- Drives the swinging arm of a belt tensioner.
- Datum: pivot axis; spring floor at z = 0, arm's roof at z = 17.95.
- Torque: about 1.2 Nm at the arm's free stop, 2.0 Nm after 38 degrees and at most 2.7 Nm after 70 degrees. The arm winds clockwise, seen from the front.
- Room: outside a 29.4 mm sleeve, inside a 39.8 mm wall. A quarter turn clockwise from the lower end, the first coil bears on a pad on the sleeve, 16.6 mm from the sleeve's axis.
- Lower end: held in a fixed slot 3.3 mm wide, 25 to 27 mm from the axis.
- Upper end: held in a radial slot in the arm, out to 26.5 mm. At the free stop this slot lies 68 degrees anticlockwise of the lower one.
- It should also press the arm forward with about 25 N.
- Constant small movement, dry, to 120 °C; 300,000 a year.

The torque must rise by about 0.8 Nm in 38 degrees, roughly 20 Nmm a degree. Wire of 2.8 mm on a 35.5 mm mean diameter with 4.73 turns gives 206,000 x 2.8⁴ / (64 x 35.5 x 4.73) = 1,180 Nmm per radian, or 20.5 a degree. Wound 58 degrees at the free stop, it gives 1.19, 1.97 and 2.63 Nm.

The last is 1,220 MPa in bending, so I choose oil-tempered silicon-chromium spring steel, coiled and blackened. The coil is left-hand, so that the arm winds it tighter. At the far stop its inside shrinks to about 31.3 mm, still clear of the sleeve's 29.4 mm. Across the pad, though, the sleeve measures 16.6 + 14.7 = 31.3 mm, so the first coil then has no play left and may rub opposite the pad.

Both ends turn outward through 5.6 mm bends into straight radial legs, which reach 28.3 mm and so pass right through their slots.

The shape is given as fitted, at 3.2 mm pitch. The wire is coiled at 5.2 mm, 8.7 mm longer overall; at 2.9 N/mm that gives the 25 N.

CAD program (FreeCAD, mm):

```python
"""Torsion spring. The lower leg lies along +x, with its axis at z = 0, 1.4 mm above the spring floor."""

import math
import FreeCAD as App
import Part
from FreeCAD import Vector

ARM_ANGLE = 140
FORK_ANGLE = 162
ANCHOR_ANGLE = FORK_ANGLE - 90
WIRE, COIL_D, COIL_PITCH, LEG_BEND_R, LEG_L = 2.8, 35.5, 3.2, 5.6, 5.6  # as fitted
LEG_ANGLE = math.degrees(math.asin(LEG_BEND_R / (COIL_D / 2 + LEG_BEND_R)))  # from a leg to the coil's end
LEG_ROOT = LEG_BEND_R / math.tan(math.radians(LEG_ANGLE))
LEG_TIP = LEG_ROOT + LEG_L
WRAP = 5 * 360 + ANCHOR_ANGLE - ARM_ANGLE  # from leg to leg
TURNS = (WRAP - 2 * LEG_ANGLE) / 360
SPRING_RISE = TURNS * COIL_PITCH


def polar(radius, angle):
    a = math.radians(angle)
    return Vector(radius * math.cos(a), radius * math.sin(a), 0)


top = Vector(0, 0, SPRING_RISE)
coil = Part.makeHelix(COIL_PITCH, SPRING_RISE, COIL_D / 2, 0, True).rotated(
    Vector(0, 0, 0), Vector(0, 0, 1), -LEG_ANGLE
)

# Bend centres, and the points halfway round the bends
lower_centre = polar(COIL_D / 2 + LEG_BEND_R, -LEG_ANGLE)
upper_centre = polar(COIL_D / 2 + LEG_BEND_R, LEG_ANGLE - WRAP) + top
lower_mid = lower_centre + polar(LEG_BEND_R, 135 - LEG_ANGLE / 2)
upper_mid = upper_centre + polar(LEG_BEND_R, LEG_ANGLE / 2 - 135 - WRAP)

path = Part.Wire(
    [
        Part.LineSegment(polar(LEG_TIP, 0), polar(LEG_ROOT, 0)).toShape(),
        Part.Arc(polar(LEG_ROOT, 0), lower_mid, polar(COIL_D / 2, -LEG_ANGLE)).toShape(),
        *coil.Edges,
        Part.Arc(
            polar(COIL_D / 2, LEG_ANGLE - WRAP) + top,
            upper_mid,
            polar(LEG_ROOT, -WRAP) + top,
        ).toShape(),
        Part.LineSegment(polar(LEG_ROOT, -WRAP) + top, polar(LEG_TIP, -WRAP) + top).toShape(),
    ]
)

profile = Part.Wire([Part.makeCircle(WIRE / 2, polar(LEG_TIP, 0), Vector(1, 0, 0))])
result = path.makePipeShell([profile], True, False)
Part.show(result)
```
